A gripper needs three of these sliding jaws, 1,200 a year. Datum: the jaw's underside, and the gripper's axis with the jaw open.
- Guideway: radius 16.5 to 75, 19 wide, 29 across its grooves at heights 4.4 and 14. Grooves are 2.9 high at the bottom, with 20° flanks.
- Travel: 6.5 mm inward.
- Drive: a T-hook leaning inward 25° from vertical, head 12 × 5.44, neck 5, outer face at radius 32 at height 5. It enters from above.
- Fixed cover: height 22 to 24, edge at radius 26.5.
- Fingers: two M6 screws 24 mm apart, 10 mm centring sleeves. They must clear the cover.
- Switch below, at radius 56, reads a cam 5 × 15.1 × 7, adjustable from outside by two M2.5 screws.
- Grease arrives at radius 44, height 14.
- Load: 2,560 N outward, 50 mm above the top face.

Tilting rules this part: 2,560 N × 74.5 mm is 190 N m. Two ribs a side give 19 mm of flank each way over 51 mm of guide, so the ends see 23 MPa; one rib a side would see twice that. The jaw is milled from 16MnCr5, case-hardened, ground on ribs, T-slot and top, and blackened.

It is 24.5 mm high, which lifts the fingers 0.5 mm over the cover. Inside radius 34 the top drops 2.8 mm and slides under the cover; closed, the step stops 1 mm short of its edge.

The nose leans with the hook and holds the T-slot between 3.1 mm walls. Its lips end lower than its back, so the jaw can stop on the hook during assembly.

A groove round the flanks carries grease across all eight and on towards the hook. The cam slides in a pocket underneath. The finger threads are 12 mm deep and end above it.

The part in CadQuery (millimetres):

```python
"""Jaw. Its origin lies under it, on the gripper's axis when it is open."""

from math import cos, radians, sin, tan
import cadquery as cq

EDGE = 0.5
SMALL_EDGE = 0.3
COARSE = {2.5: 0.45, 3: 0.5, 4: 0.7, 5: 0.8, 6: 1, 8: 1.25}
CLEARANCE = {2.5: 2.9, 3: 3.4, 4: 4.5, 5: 5.5, 8: 8.5}
DRILL_POINT = 140
TOP_Z = 67
WEDGE_ANGLE = 25
WEDGE_RATIO = tan(radians(WEDGE_ANGLE))
GROOVE_SPAN, GROOVE_TIP = 29, 2.9
RIB_ZS = (47.9, 57.5)
FLANK_ANGLE = 20
FLANK_PLAY = 0.04
JAW_W, JAW_SPAN = 18.6, 28.5
JAW_Z, JAW_H = 43.5, 24.5
JAW_END_X = 74.5
JAW_STEP_X, JAW_STEP = 34, 2.8
ENTRY_X, ENTRY_STEP, ENTRY_CHAMFER = 23.5, 5, 0.6  # the T-slot's lips end lower than its back, which stops on the hook as it enters
FINGER_XS = (43, 67)
FINGER_THREAD, FINGER_DEPTH = 6, 12
SLEEVE_D, SLEEVE_DEPTH = 10, 2.5  # H7 seats for a finger's centring sleeves
WEDGE_Z = 48.5
HOOK_X = 32  # radius of the hook's outer face at height WEDGE_Z - JAW_Z, with the jaw open
HOOK_W, NECK_W, HOOK_SIDE_PLAY = 12, 5, 0.2
HOOK_T = 5.5
HOOK_ROOT, HOOK_EDGE = 0.6, 0.4  # radius in each inside corner of hook and T-slot, and the chamfer that clears it
LIP_T = 5
GREASE_X = 44
GREASE_Z = RIB_ZS[1]
GREASE_GROOVE_W, GREASE_GROOVE_DEPTH, GREASE_RUN_OUT = 2.5, 1, 16
FEEDER_W, FEEDER_DEPTH = 3, 0.5
CAM_SCREW, CAM_SCREW_Y, CAM_SCREW_Z = 2.5, 4, 48.2
OPEN_CAM_X = 57
HEAD_POCKET_W, HEAD_POCKET_DEPTH = 5.6, 2.8
CAM_WAY_XS, CAM_WAY_W, CAM_WAY_H, CAM_WAY_CORNER = (49, 69), 15.2, 7.4, 1.6


def polar(r, angle):
    return r * cos(radians(angle)), r * sin(radians(angle))


def core_d(thread):
    return round(thread - COARSE[thread], 1) if thread != 2.5 else 2.05


def drilled_depth(thread, depth):
    """Full-diameter depth of the core hole under a blind thread."""
    return depth + 1.6 * COARSE[thread]


def rib_half(y, play=0):
    """Half the height of a guide tooth at y from the jaw's middle."""
    return GROOVE_TIP / 2 + (GROOVE_SPAN / 2 - y) * tan(radians(FLANK_ANGLE)) - play / cos(radians(FLANK_ANGLE))


def guide_points(width, span, bottom, top, play=0):
    """The toothed section of guideway and jaw, as (across, height)."""
    root, tip = width / 2, span / 2
    side = [(root, bottom)]
    for z in RIB_ZS:
        side += [(root, z - rib_half(root, play)), (tip, z - rib_half(tip, play)),
                 (tip, z + rib_half(tip, play)), (root, z + rib_half(root, play))]
    side.append((root, top))
    return side + [(-y, z) for y, z in reversed(side)]


def slant(z):
    """The plane of the hook's outer face through x = HOOK_X at height z: its x runs up the slant, its z outward, square to it."""
    run, rise = polar(1, WEDGE_ANGLE)
    return cq.Plane(origin=(HOOK_X, 0, z), xDir=(-rise, 0, run), normal=(run, 0, rise))


def tee_slot():
    """The jaw's slot for the hook, seen along the slant: x runs across the jaw, y outward, square to the slant."""
    half = NECK_W / 2 + HOOK_SIDE_PLAY
    neck = [
        (half, -HOOK_X),
        (half, -HOOK_T - HOOK_EDGE),
        (half + 2 * HOOK_EDGE, -HOOK_T + HOOK_EDGE),
        (-half - 2 * HOOK_EDGE, -HOOK_T + HOOK_EDGE),
        (-half, -HOOK_T - HOOK_EDGE),
        (-half, -HOOK_X),
    ]
    return (
        cq.Sketch()
        .push([(0, -HOOK_T / 2)])
        .rect(HOOK_W + 2 * HOOK_SIDE_PLAY, HOOK_T)
        .reset()
        .vertices()
        .fillet(HOOK_ROOT)
        .reset()
        .polygon(neck + neck[:1])
        .clean()
    )


def nose_outline(growth, height):
    """The jaw's toothed section, grown, at a height over its slanted nose, run on above and below."""
    run, rise = polar(1, WEDGE_ANGLE)
    level = WEDGE_Z - (HOOK_T + LIP_T) * rise
    points = [((z - level) / run, -y) for y, z in guide_points(JAW_W, JAW_SPAN, JAW_Z - 3, TOP_Z + 3, FLANK_PLAY)]
    return (
        cq.Workplane(face)
        .workplane(offset=height - HOOK_T - LIP_T)
        .polyline(points)
        .close()
        .offset2D(growth, "intersection")
        .val()
    )


LIP_X = HOOK_X - (JAW_Z + JAW_H - ENTRY_STEP - WEDGE_Z) * WEDGE_RATIO - HOOK_T / cos(radians(WEDGE_ANGLE))
ENTRY_W, ENTRY_L = 2.8, HOOK_W - 2  # the vee that chamfers the lips' upper ends

face = slant(WEDGE_Z - JAW_Z)
lead_in = (
    cq.Workplane(face)
    .workplane(offset=2 * EDGE - HOOK_T - LIP_T)
    .rect(4 * JAW_H, 2 * JAW_SPAN)
    .extrude(-HOOK_X)
    .cut(cq.Workplane(obj=cq.Solid.makeLoft([nose_outline(-EDGE, 0), nose_outline(2 * EDGE, 3 * EDGE)], True)))
)

jaw = (
    cq.Workplane("YZ")
    .polyline([(y, z - JAW_Z) for y, z in guide_points(JAW_W, JAW_SPAN, JAW_Z, JAW_Z + JAW_H, FLANK_PLAY)])
    .close()
    .extrude(JAW_END_X)
    .cut(cq.Workplane(origin=(0, 0, JAW_H)).box(2 * JAW_STEP_X, JAW_SPAN, 2 * JAW_STEP))
    .cut(cq.Workplane(origin=(0, 0, JAW_H)).box(2 * ENTRY_X, JAW_SPAN, 2 * ENTRY_STEP))
    .faces(">Z")
    .edges()
    .chamfer(EDGE)
)

# Slanted nose, chamfered to enter the guideway, with the T-slot for the hook
slot = (
    cq.Workplane(cq.Plane(origin=face.origin, xDir=face.yDir, normal=face.xDir))
    .placeSketch(tee_slot())
    .extrude(2 * JAW_H, both=True)
)
entry = (
    cq.Workplane(origin=(LIP_X - ENTRY_CHAMFER + ENTRY_W / 2, 0, JAW_H - ENTRY_STEP))
    .slot2D(ENTRY_L + ENTRY_W, ENTRY_W, 90)
    .workplane(offset=-2 * ENTRY_CHAMFER)
    .slot2D(ENTRY_L + ENTRY_W - 4 * ENTRY_CHAMFER, ENTRY_W - 4 * ENTRY_CHAMFER, 90)
    .loft(ruled=True)
)
jaw = jaw.cut(lead_in).cut(slot).cut(entry)

# Grease grooves: down both sides, across the underside, and along it to the hook
side_grooves = (
    cq.Workplane("YZ", origin=(GREASE_X, 0, 0))
    .rarray(JAW_W + 2 * (GREASE_RUN_OUT - GREASE_GROOVE_DEPTH), 1, 2, 1)
    .slot2D(2 * (GREASE_Z - JAW_Z) + 2 * GREASE_RUN_OUT, 2 * GREASE_RUN_OUT, 90)
    .extrude(GREASE_GROOVE_W / 2, both=True)
)
cross_groove = cq.Workplane(origin=(GREASE_X, 0, 0)).box(GREASE_GROOVE_W, JAW_SPAN, 2 * GREASE_GROOVE_DEPTH)
feeder = cq.Workplane(origin=((HOOK_X + GREASE_X) / 2, 0, 0)).box(GREASE_X - HOOK_X, FEEDER_W, 2 * FEEDER_DEPTH)
jaw = jaw.cut(side_grooves).cut(cross_groove).cut(feeder)

# Finger seats
core_r = core_d(FINGER_THREAD) / 2
core_depth = drilled_depth(FINGER_THREAD, FINGER_DEPTH)
seat = (
    cq.Workplane("XZ")
    .polyline([
        (0, 0),
        (SLEEVE_D / 2 + SMALL_EDGE, 0),
        (SLEEVE_D / 2, -SMALL_EDGE),
        (SLEEVE_D / 2, -SLEEVE_DEPTH),
        (FINGER_THREAD / 2, -SLEEVE_DEPTH),
        (FINGER_THREAD / 2, -FINGER_DEPTH),
        (core_r, -FINGER_DEPTH),
        (core_r, -core_depth),
        (0, -core_depth - core_r / tan(radians(DRILL_POINT / 2))),
    ])
    .close()
    .revolve(360, (0, 0, 0), (0, 1, 0))
)
for x in FINGER_XS:
    jaw = jaw.cut(seat.translate((x, 0, JAW_H)))

# The cam's way, and its two screws in the end wall
cam_way = (
    cq.Workplane(origin=(sum(CAM_WAY_XS) / 2, 0, 0))
    .rect(CAM_WAY_XS[1] - CAM_WAY_XS[0], CAM_WAY_W)
    .extrude(CAM_WAY_H)
    .edges("|Z")
    .fillet(CAM_WAY_CORNER)
)
end_wall = cq.Workplane("YZ", origin=(JAW_END_X, 0, CAM_SCREW_Z - JAW_Z))
head_pocket = end_wall.slot2D(2 * CAM_SCREW_Y + HEAD_POCKET_W, HEAD_POCKET_W).extrude(-HEAD_POCKET_DEPTH)
jaw = jaw.cut(cam_way).cut(head_pocket)
for y, d in ((CAM_SCREW_Y, CLEARANCE[CAM_SCREW]), (-CAM_SCREW_Y, CAM_SCREW)):
    screw_hole = (
        cq.Workplane("YZ", origin=(JAW_END_X, y, CAM_SCREW_Z - JAW_Z))
        .circle(d / 2)
        .extrude(OPEN_CAM_X - JAW_END_X)
    )
    jaw = jaw.cut(screw_hole)

result = jaw
```
